- Socket on top of a tent stove for the flue; it also carries the damper.
- Datum: its lower end, on the axis.
- Flue: rolled foil pipe, 70 outside, which springs open against the socket. It needs at least 40 of support.
- Below: a flat ring, bore 71, 1 mm titanium, joined to the lower end for good.
- Damper: a 3 mm rod crosses the axis 7 above the datum and turns by hand. The pipe's end rests on it. A nut on one side and a spring on the other press against the outside with 20 N.
- The damper's disc, 60 across, turns inside.
- Hot smoke inside, weather outside.
- 2,000 a year, without dies.

The pipe is 70 mm and springs outward, so a 71 mm bore lets it slip in and still grip. The height follows from the rod. Its upper side is 8.5 mm above the lower end, and a 55 mm collar leaves 46.5 mm round the pipe.

A drawn socket would need a die. Instead I roll a strip of 1 mm titanium grade 2, about 226 mm long, into a tube and butt weld the seam. The strip is the same metal as the ring below, so the two can be TIG welded.

Two 3.2 mm holes face each other at the rod's height and give it 0.2 mm of play. They are small, so the strip still rolls to a true round beside them. The seam lies a quarter turn away from both, which keeps the weld clear of the nut and the spring that rub on the outside.

The part in CadQuery (millimetres):

```python
"""Collar."""

import cadquery as cq

T = 1
GAP = 0.2
PLAY = 0.5
M3_HOLE = 3.2
FLUE_D = 70
COLLAR_L = 55
BORE = FLUE_D + 2 * PLAY  # a 70 mm foil flue pipe slips in, and springs out against the collar
ROD_UP = 7
COLLAR_R = BORE / 2 + T

collar = cq.Workplane("XY").circle(COLLAR_R).circle(BORE / 2).extrude(COLLAR_L)

# butt-welded seam
seam = cq.Workplane("XY").center(0, -FLUE_D / 2).rect(GAP, FLUE_D).extrude(COLLAR_L)

rod = (
    cq.Workplane("YZ", origin=(0, 0, ROD_UP))
    .circle(M3_HOLE / 2)
    .extrude(FLUE_D, both=True)
)

result = collar.cut(seam).cut(rod)
```
